Please design the half that closes the right gearbox of a small robot. x runs out from the body's midplane, d back from its face, h up from its lower end.

The inner half ends at x 8. It brings 1.5 mm dowels, 4 mm long, at d 13.9, h 6.6 and d 12, h 55.8, and 1.6 mm screw pilots at d 17, h 5 and d 9, h 54.8. It also holds two 1.5 mm gear pins, d 13.5, h 23.66 and 30.78, which end at x 17.9.

The output shaft, 6.6 mm, leaves at d 8.5, h 16; its flange and the 13 mm gear of its slip clutch end at x 13.5, and that gear reaches forward to d 2. The lower pin's gear ends at x 16.15, 11.1 mm wide, with its mould gate 3.4 mm off centre; the upper pin's ends at x 16.3. The motor, 12 mm wide about d 13.5, stands from h 37.58 to 49.58 and reaches x 11.2; its two wires leave at the top.

A board, its back at d 6.4, offers 1.8 mm holes at x 8.6, h 27 and 48.6. The soldered leads of a receiver and a lamp, at x 12.6 between h 43 and 55.6, stand 0.6 mm out of its back. Split 4.8 mm building pins enter from the side at d 16.5, h 48, and along x 8 at d 8.5 from below and d 16.5 from above. Gear load 27 N; 30,000 a year.

Two mouldings never match exactly, and this half has to drop over two dowels, two pins and a shaft in one stroke. So of the dowels only the lower gets a round hole, with 0.18 mm of play; it guides, and the closer round bore of the lower gear pin sets the place. The upper dowel stands in a slot and merely stops rotation. The gear pins slide in with 0.05 mm, and the upper bore is drawn out 0.1 mm toward the lower pin. Every mouth has a lead-in.

The wall follows the contents: x 17.65 round the gears, x 12.25 beside the motor. The shaft runs in a 6.75 mm bore whose boss begins 0.1 mm beyond the flange and takes its thrust. The last gear runs on a small raised hub, and the wall round it is set back so that the gate's stub can't rub.

Two 1.2 mm square pegs stand the gearbox on the board for assembly. A notch open to the joint lets the motor's wires be laid in.

It is ABS from a two-plate mould, with walls of about 1 mm.

The model, in CadQuery:

```python
"""Right outer case."""

import math
import cadquery as cq

PITCH = 8
BEAM_T = 7.8
BEAM_DRAFT = 0.6
BEAM_GAP = PITCH - BEAM_T
HOLE = 4.85
RECESS_T = 0.8
LEAD_IN = 0.3
PIN_LIP_D = 5.45
SOCKET_DEPTH = BEAM_GAP / 2 + BEAM_T - RECESS_T  # from a pin's middle to the edge that its lips catch
WIDTH = 39.8
LENGTH = 60
DRAFT = 1
FINE_DRAFT = 0.6
SHUT_OFF = 4  # the lean of a window's edges, where the mould's halves shut on each other
GREY_D = 21
AXIS_D, AXIS_H = 8.5, 2 * PITCH  # the output shaft
TOP_HOLE_D = AXIS_D + PITCH
SIDE_HOLE_H = AXIS_H + 4 * PITCH
FLOOR = 1.2
CLEAR = 2.3
CASE_SCREWS = [(17, 5), (9, 54.8)]  # d, h
CENTRES = 7.12
LAST_CENTRES = 9.15
GEAR_PIN = 1.5
GEAR_PIN_PLAY = 0.05
GEAR_PIN_SLOT = 0.1  # the upper pin's outer bore is drawn out toward the lower pin; the teeth push it to the far end, at the true centres
END_PLAY = 0.1
THRUST_DIA, THRUST_L = 2.8, 0.15  # each gear runs on a raised hub
GATE_ROOM_DIA, GATE_ROOM_T = 9, 0.25  # the last wheel runs on a hub of the case instead, whose wall is set back over its gate
TRAIN_D = 13.5  # both gear pins and the motor lie at this depth
LOW_PIN_H = AXIS_H + math.sqrt(LAST_CENTRES ** 2 - (TRAIN_D - AXIS_D) ** 2)
HIGH_PIN_H = LOW_PIN_H + CENTRES
MOTOR_W = 12
MOTOR_H = HIGH_PIN_H + 6.8
WHEEL_ROOM = 11.8
STACK_END_X = 16.3
OUTPUT_TO_X = 13.5
FLANGE_DIA = 8.7
HUB_DIA = 6.6
BEARING_PLAY = 0.15
SPLIT_X = PITCH
CASE_TAB_X = 9.6
CASE_OUT_X = 12.25
CASE_BAY_X = 17.65
CASE_WALL = 1
COVE_R, NOOK_R, TIP_R = 0.5, 0.6, 0.3  # where a wall meets a floor, where it meets another wall, and on the tips of ribs
CASE_EDGE_R = COVE_R + CASE_WALL  # outside the long coves
CASE_NOSE_D, CASE_FOOT_D, CASE_FRONT_D, CASE_BACK_D = 3.8, 4.75, 6.45, 20.8
CASE_END = 2.2
BAY_FROM_H = 7.9
BAY_TO_H = 34.8
NOSE_TO_H = 24.3
TAB_D, TOP_TAB_D = 12.4, 13.1
MOTOR_PLAY, FRONT_SLOT = 0.05, 6.2
SOCKET_OD, SOCKET_RELIEF = 7.2, 5.8
DOWELS = [(13.9, 6.6), (12, 55.8)]
DOWEL = 1.5
DOWEL_PLAY = 0.18
DOWEL_SLOT_L, DOWEL_SLOT_W = 2, 1.56  # the upper dowel stands in a slot, and only keeps the halves from turning
PEG = 1.2
PEGS_H = (27, 48.6)
JOINT_RELIEF, JOINT_RELIEF_H = 2, 40.5  # a bevel that clears the solder joints of receiver and lamp
LEAD_NOTCH_D, LEAD_NOTCH_L = 10.6, 1.9  # open to the split, so that the motor's wires are laid in
BOARD_T = 1
LOWER_D = 6.4  # the lower board's back


def at_x(x):
    """The plane at x, drawn in d and h."""
    return cq.Plane.named("YZ", (x, 0, 0))


def at_h(h):
    """The plane at height h, drawn in x and d."""
    return cq.Plane.named("XY", (0, 0, h))


def rounded(corners):
    """An outline through corners (d, h, radius)."""
    face = cq.Face.makeFromWires(cq.Wire.makePolygon([cq.Vector(d, h, 0) for d, h, r in corners], close=True))
    for d, h, r in corners:
        if r:
            corner = min(face.Vertices(), key=lambda v: (v.Center() - cq.Vector(d, h, 0)).Length)
            face = face.fillet2D(r, [corner])
    return face.outerWire()


def shape(corners, r=0):
    return rounded([(d, h, r) for d, h in corners])


def rect(u0, u1, v0, v1, r=0):
    return shape([(u0, v0), (u1, v0), (u1, v1), (u0, v1)], r)


def disc(centre, d):
    return cq.Wire.makeCircle(d / 2, cq.Vector(centre[0], centre[1], 0), cq.Vector(0, 0, 1))


def slot(centre, length, width):
    """An upright slot of that overall length."""
    (d, h), r, s = centre, width / 2, (length - width) / 2
    return (
        cq.Workplane("XY")
        .moveTo(d + r, h - s)
        .lineTo(d + r, h + s)
        .threePointArc((d, h + s + r), (d - r, h + s))
        .lineTo(d - r, h - s)
        .threePointArc((d, h - s - r), (d + r, h - s))
        .wire()
        .val()
    )


def pad(outline, plane, length, taper=0):
    """Extrudes an outline from a plane, narrowing by taper; a negative length goes against the plane's normal."""
    if taper:
        inset = abs(length) * math.tan(math.radians(taper))
        end = outline.offset2D(-inset, "intersection")[0].moved(cq.Location(cq.Vector(0, 0, length)))
        solid = cq.Solid.makeLoft([outline, end])
    else:
        solid = cq.Solid.extrudeLinear(outline, [], cq.Vector(0, 0, length))
    return cq.Workplane(obj=solid.moved(cq.Location(plane)))


def widening(depth):
    """How much a drafted opening widens over that depth, both sides together."""
    return 2 * depth * math.tan(math.radians(BEAM_DRAFT))


ROOM_FRONT_D, ROOM_BACK_D = TRAIN_D - MOTOR_W / 2 - MOTOR_PLAY, TRAIN_D + MOTOR_W / 2 + MOTOR_PLAY
ROOM_FROM_H, ROOM_TO_H = SOCKET_DEPTH, LENGTH - SOCKET_DEPTH
BAY_X = STACK_END_X + END_PLAY
GEAR_PINS = [(TRAIN_D, LOW_PIN_H), (TRAIN_D, HIGH_PIN_H)]


def pocket(outline, x, floor_x, taper=FINE_DRAFT):
    """A drafted pocket from the plane at x to its floor, which it meets in a cove."""
    return pad(outline, at_x(x), floor_x - x, taper).faces(">X" if floor_x > x else "<X").edges().fillet(COVE_R)


def case_outline():
    return shape([(CASE_FOOT_D, CASE_END), (CASE_BACK_D, CASE_END), (CASE_BACK_D, LENGTH - CASE_END), (CASE_FRONT_D, LENGTH - CASE_END),
                  (CASE_FRONT_D, NOSE_TO_H), (CASE_NOSE_D, NOSE_TO_H), (CASE_NOSE_D, BAY_FROM_H), (CASE_FOOT_D, BAY_FROM_H)], 0.4)


def gear_room(from_h, front_d=ROOM_FRONT_D):
    """The corners of the room round the output gear, from its front wall to its back wall."""
    nose_d, top = CASE_NOSE_D + CASE_WALL, NOSE_TO_H - CASE_WALL
    return [(front_d, top, NOOK_R), (nose_d, top, NOOK_R), (nose_d, from_h, NOOK_R), (ROOM_BACK_D, from_h, NOOK_R)]


def motor_room(to_h):
    """The corners of the room round the motor, from its back wall to its front wall: a rib ahead of each side of the motor's face."""
    face_h = MOTOR_H - 2 * MOTOR_PLAY - widening(SPLIT_X) / 2
    wall, rib = ROOM_BACK_D, TRAIN_D + FRONT_SLOT / 2
    back = [(wall, face_h - CASE_WALL, NOOK_R), (rib, face_h - CASE_WALL, TIP_R), (rib, face_h, TIP_R), (wall, face_h, NOOK_R), (wall, to_h, NOOK_R)]
    return back + [(2 * TRAIN_D - d, h, r) for d, h, r in back[::-1]]


def lip_rooms():
    """Behind each pin socket, where the pin's lips spring out and catch on a square edge."""
    return (rect(AXIS_D - PIN_LIP_D / 2 - MOTOR_PLAY, TAB_D - CASE_WALL, ROOM_FROM_H, BAY_FROM_H + 2 * CASE_WALL),
            rect(TAB_D + CASE_WALL, ROOM_BACK_D, ROOM_TO_H - 2 * CASE_WALL, ROOM_TO_H))


def end_socket(d, h, way):
    """A pin socket, half in each half of the case; a gentle lead-in lets the pin from below be pushed in together with the left gearbox's."""
    bore = pad(disc((SPLIT_X, d), HOLE), at_h(h), way * (SOCKET_DEPTH + 0.2))
    return bore.union(pad(disc((SPLIT_X, d), HOLE + 3 * LEAD_IN), at_h(h + way * (CASE_END - LEAD_IN)), way * 4 * LEAD_IN, 25))


def output_window():
    """The front wall is open where the clutch and the output gear look out."""
    return rect(CASE_NOSE_D - 2 * NOOK_R - 0.1, AXIS_D, BAY_FROM_H + CASE_WALL + 0.5, NOSE_TO_H - CASE_WALL - 0.2, 2 * NOOK_R)


def bevel(wall=0):
    """Takes the front corner off the outer case beside the motor; with wall, off its room."""
    x, d = CASE_OUT_X - JOINT_RELIEF - 1 - wall * math.sqrt(2), CASE_FRONT_D - 1
    return pad(shape([(x, d), (CASE_OUT_X + 1, d), (CASE_OUT_X + 1, d + CASE_OUT_X + 1 - x)]), at_h(JOINT_RELIEF_H - wall), LENGTH)


def dowel_holes(more=0):
    """A round hole for the lower dowel and a slot, in line with it, for the upper one."""
    return (disc(DOWELS[0], DOWEL + DOWEL_PLAY + 2 * more),
            slot(DOWELS[1], DOWEL_SLOT_L + 2 * more, DOWEL_SLOT_W + 2 * more))


def gear_pin_bores(more=0):
    """In the outer case: a round bore for the lower pin and a short slot for the upper one."""
    wide = GEAR_PIN + GEAR_PIN_PLAY + 2 * more
    return disc(GEAR_PINS[0], wide), slot((TRAIN_D, HIGH_PIN_H - GEAR_PIN_SLOT / 2), GEAR_PIN_SLOT + wide, wide)


def outer_case_room():
    floor_x, hub_l = CASE_OUT_X - CASE_WALL, GATE_ROOM_T + THRUST_L
    from_h, bay_end, bay_front = BAY_FROM_H + CASE_WALL + 0.25, BAY_TO_H - FLOOR, ROOM_FRONT_D + 0.1
    room = pocket(rounded(gear_room(from_h, bay_front) + [(ROOM_BACK_D, bay_end, NOOK_R), (bay_front, bay_end, NOOK_R)]), SPLIT_X, BAY_X)
    # The wires' notch and the side socket take the place of the rear stops
    room = room.union(pocket(rounded(gear_room(from_h) + motor_room(ROOM_TO_H - CASE_WALL)), SPLIT_X, floor_x))
    for outline in lip_rooms():
        room = room.union(pad(outline, at_x(SPLIT_X), floor_x - SPLIT_X, FINE_DRAFT))
    room = room.cut(bevel(CASE_WALL))
    room = room.union(pocket(output_window(), SPLIT_X, BAY_X, SHUT_OFF))
    room = room.union(pad(disc((TOP_HOLE_D, SIDE_HOLE_H), SOCKET_RELIEF), at_x(SPLIT_X), WIDTH / 2 - BEAM_T + RECESS_T - SPLIT_X, FINE_DRAFT))
    room = room.union(end_socket(AXIS_D, 0, 1)).union(end_socket(TOP_HOLE_D, LENGTH, -1))
    room = room.union(pad(disc(GEAR_PINS[0], GATE_ROOM_DIA), at_x(BAY_X), GATE_ROOM_T, 45))
    room = room.cut(pad(disc(GEAR_PINS[0], THRUST_DIA + 2 * hub_l), at_x(BAY_X + GATE_ROOM_T), -hub_l, 45))  # the last wheel's hub
    for mouth, x in zip(gear_pin_bores(LEAD_IN), (BAY_X - THRUST_L, BAY_X)):
        room = room.union(pad(mouth, at_x(x), 1.5 * LEAD_IN, 45))
    for mouth in dowel_holes(LEAD_IN):
        room = room.union(pad(mouth, at_x(SPLIT_X), 1.5 * LEAD_IN, 45))
    return room


def make_right_outer_case():
    outside, thrust, output = at_x(CASE_BAY_X), at_x(OUTPUT_TO_X + END_PLAY), (AXIS_D, AXIS_H)
    notch_top = ROOM_TO_H - CASE_WALL - 0.1
    case = pad(case_outline(), at_x(SPLIT_X), CASE_BAY_X - SPLIT_X, FINE_DRAFT)
    for from_h, to_h in ((0, BAY_FROM_H + 0.2), (BAY_TO_H, LENGTH)):
        case = case.cut(pocket(rect(0, GREY_D + 2, from_h, to_h), CASE_BAY_X, CASE_OUT_X))
    case = case.faces(">X").edges(">Y").fillet(CASE_EDGE_R)
    case = case.cut(pocket(rect(TAB_D, GREY_D + 2, 0, BAY_FROM_H + 0.2), CASE_BAY_X, CASE_TAB_X))
    case = case.cut(pad(rect(0, TOP_TAB_D, ROOM_TO_H, LENGTH), at_x(CASE_OUT_X), CASE_TAB_X - CASE_OUT_X))
    case = case.cut(bevel())
    case = case.union(pad(disc((TOP_HOLE_D, SIDE_HOLE_H), SOCKET_OD + 0.6), at_x(CASE_OUT_X), CASE_BAY_X - CASE_OUT_X, DRAFT))
    for h in PEGS_H:
        case = case.union(pad(shape([
            (CASE_FRONT_D + 0.5, h - PEG / 2), (CASE_FRONT_D + 0.5, h + PEG / 2), (LOWER_D - BOARD_T, h + PEG / 2), (LOWER_D - BOARD_T - LEAD_IN, h + PEG / 2 - LEAD_IN),
            (LOWER_D - BOARD_T - LEAD_IN, h - PEG / 2 + LEAD_IN), (LOWER_D - BOARD_T, h - PEG / 2)]), at_x(SPLIT_X), PEG))
    case = case.cut(outer_case_room())

    # the shaft's flange runs on its end; it is cut away round the last wheel
    bearing_l = BAY_X - OUTPUT_TO_X
    bearing = pad(disc(output, FLANGE_DIA), thrust, bearing_l).cut(pad(disc(GEAR_PINS[0], WHEEL_ROOM + 1), thrust, bearing_l))
    case = case.union(bearing)
    case = case.cut(pad(disc(output, HUB_DIA + BEARING_PLAY), outside, SPLIT_X - CASE_BAY_X))
    case = case.cut(pad(disc(output, HUB_DIA + BEARING_PLAY + 2 * LEAD_IN), thrust, 1.5 * LEAD_IN, 45))
    for bore in gear_pin_bores():
        case = case.cut(pad(bore, outside, SPLIT_X - CASE_BAY_X))
    case = (
        case.copyWorkplane(cq.Workplane(outside))
        .pushPoints([(TOP_HOLE_D, SIDE_HOLE_H)])
        .cskHole(HOLE, HOLE + 2 * LEAD_IN, 90, CASE_BAY_X - CASE_OUT_X)
    )
    for screw in CASE_SCREWS:
        case = case.cut(pad(disc(screw, CLEAR), at_x(SPLIT_X), CASE_TAB_X - SPLIT_X))
    for hole in dowel_holes():
        case = case.cut(pad(hole, at_x(SPLIT_X), CASE_TAB_X - SPLIT_X))
    return case.cut(pad(rect(0, LEAD_NOTCH_D, notch_top - LEAD_NOTCH_L, notch_top, 0.3), at_x(CASE_OUT_X), SPLIT_X - CASE_OUT_X, FINE_DRAFT))


result = make_right_outer_case()
```
